Under a small aircraft, the left and right leg holders are pulled apart by up to 87 N in a hard landing, and this piece links them. It fits into 1.7 mm wide slots in the two holders and is held by M2.5 screws through it, 27.6 mm to each side of the centreline; the bench can be as close as 6.8 mm below the screws' axes. A battery guard 1 mm thick, lying 3.3 to 4.3 mm below those axes, must also stop against its flat face, and 4,000 pieces are needed yearly.

The load is a straight pull, so a flat strap does the job. I rout it from 1.5 mm phenolic laminate, which slides into the 1.7 mm slots with 0.2 mm of play.

Its height comes from the battery guard. At 8.6 mm, the lower edge lies 4.3 mm below the screws and covers the guard's full thickness, yet it stays 2.5 mm above the bench. The ends are half-rounds about the screw holes, for an overall length of about 64 mm.

The weakest section is across a 2.7 mm hole: (8.6 − 2.7) × 1.5 = 8.9 mm². At 87 N it sees just under 10 MPa, a small part of what the laminate carries. The strap is symmetrical, so it cannot be fitted the wrong way round.

The model, in build123d:

```python
"""Socket tie. Joins the left and the right socket, so that the legs' splay pulls on it and does not bend the bottom plate.
Lies flat; its x runs across the aircraft from the centreline and its y is down from the screws' axes"""

import math
from build123d import *

PLATE_T = 1.5
CLEAR_M25 = 2.7
CENTRE_Y = -12.5
CENTRE_POSTS = [(28, CENTRE_Y), (28, 108)]
SOCKET_X = CENTRE_POSTS[1][0]
SOCKET_LEAN = 25
FORK_OFFSET = 9.5
FORK_AT = 19.5
FORK_D = 8.6
SOCKET_AXIS = Plane((0, 0, 0), x_dir=(math.cos(math.radians(SOCKET_LEAN)), 0, math.sin(math.radians(SOCKET_LEAN))),
                    z_dir=(math.sin(math.radians(SOCKET_LEAN)), 0, -math.cos(math.radians(SOCKET_LEAN))))
FORK = Plane(SOCKET_AXIS.from_local_coords((-FORK_OFFSET, 0, FORK_AT)), x_dir=SOCKET_AXIS.x_dir, z_dir=(0, 1, 0))

half = SOCKET_X + FORK.origin.X
with BuildPart() as tie:
    with BuildSketch():
        SlotCenterToCenter(2 * half, FORK_D)
        with PolarLocations(half, 2):
            Circle(CLEAR_M25 / 2, mode=Mode.SUBTRACT)
    extrude(amount=PLATE_T)

result = tie.part
```
